- Anchor for the safety lanyard of a drone's sensor, should the sensor's own screws fail.
- It fixes to the underside of a carrier plate, 136 x 168 x 1.5 mm. Datum: the plate's centre on that underside; the nose edge is y = -84.
- The plate has 3.4 mm holes at (52, -76) and (61, -76).
- The lanyard's hook needs a 4 mm eye outside the plate's side edge, x = 68, by at least 15 mm, so that a hand can reach it past the sensor.
- The sensor's top plate covers 100 x 100 mm at the centre and must lie flat.
- Load: 1.2 kg falls through 30 mm of slack and stretches the lanyard by 10 mm, about 94 N downward.
- Rain. 100 a year.

The eye is to the side and the holes are near the nose, so the bracket reaches round the carrier's corner. One piece of 3 mm sheet does it with a single fold: a foot under the plate, and a web turned up 3.5 mm in front of its edge.

5052-H32 folds at an inner radius of 3 mm, one thickness, and needs no coating against rain.

The web's arm stands on edge, 8 mm high, which is the stiff way for a downward pull. From foot to eye it reaches 20 mm: 94 N gives 1.9 N m, or 59 MPa. The foot is worse off, since it bends and twists at its screw holes; it is to be proved by a pull test.

The eye lies at x = 87, 19 mm outside the plate, with 3 mm of metal round it. The foot ends at y = -70, well clear of the sensor's top.

The model, in OpenSCAD:

```openscad
/* Tether bracket. Bright outrigger. Its eye takes the payload's lanyard, which backs up the payload's own screws; its foot, on z = 0, lies under the carrier, whose underside is z = 3. */

$fn = 96;
eps = 0.01;

CLEAR_3 = 3.4;    // ISO 273 clearance hole
CARRIER = [136, 168];
BRACKET_X = [42, 92];
BRACKET_Z = [9, 17];
BRACKET_DROP = 7;
BRACKET_SCREWS = [[52, -76], [61, -76]];

BRACKET_T = 3;
BRACKET_FOOT_X = [46, 67];
BRACKET_FOOT_Y = -70;
BRACKET_Y = -CARRIER[1] / 2 - BRACKET_T - 0.5;      // the back of its web
BRACKET_WEB = [
    [BRACKET_X[0], BRACKET_Z[0]],
    [BRACKET_FOOT_X[0], BRACKET_Z[0]],
    [BRACKET_FOOT_X[0], 2 * BRACKET_T],
    [BRACKET_FOOT_X[1], 2 * BRACKET_T],
    [BRACKET_FOOT_X[1], BRACKET_Z[0]],
    [BRACKET_X[1] - 10, BRACKET_Z[0]],
    [BRACKET_X[1] - 10, -BRACKET_DROP],
    [BRACKET_X[1], -BRACKET_DROP],
    [BRACKET_X[1], BRACKET_Z[1]],
    [BRACKET_X[0], BRACKET_Z[1]]
];
BRACKET_EYE = [BRACKET_X[1] - 5, 5 - BRACKET_DROP];

t = BRACKET_T;
y = BRACKET_Y;

// Points of a quarter turn, from angle a to angle b.
function arc(centre, r, a, b, steps = $fn / 4) =
    [for (i = [0 : steps]) let (w = a + (b - a) * i / steps) centre + r * [cos(w), sin(w)]];

module web() {
    translate([0, y, 0])
        rotate([90, 0, 0])
            linear_extrude(t)
                polygon(BRACKET_WEB);
}

// The foot and its bend, drawn in y, z.
module foot() {
    bend = [y + t, 2 * t];
    translate([BRACKET_FOOT_X[0], 0, 0])
        rotate([90, 0, 90])
            linear_extrude(BRACKET_FOOT_X[1] - BRACKET_FOOT_X[0])
                polygon(concat(
                    [[BRACKET_FOOT_Y, 0], [BRACKET_FOOT_Y, t]],
                    arc(bend, t, 270, 180),
                    [[y, 4 * t], [y - t, 4 * t]],
                    arc(bend, 2 * t, 180, 270)
                ));
}

difference() {
    union() {
        web();
        foot();
    }
    translate([BRACKET_EYE[0], y + eps, BRACKET_EYE[1]])
        rotate([90, 0, 0])
            cylinder(d = 4, h = t + 2 * eps);
    for (p = BRACKET_SCREWS)
        translate([p[0], p[1], -eps])
            cylinder(d = CLEAR_3, h = t + 2 * eps);
}
```
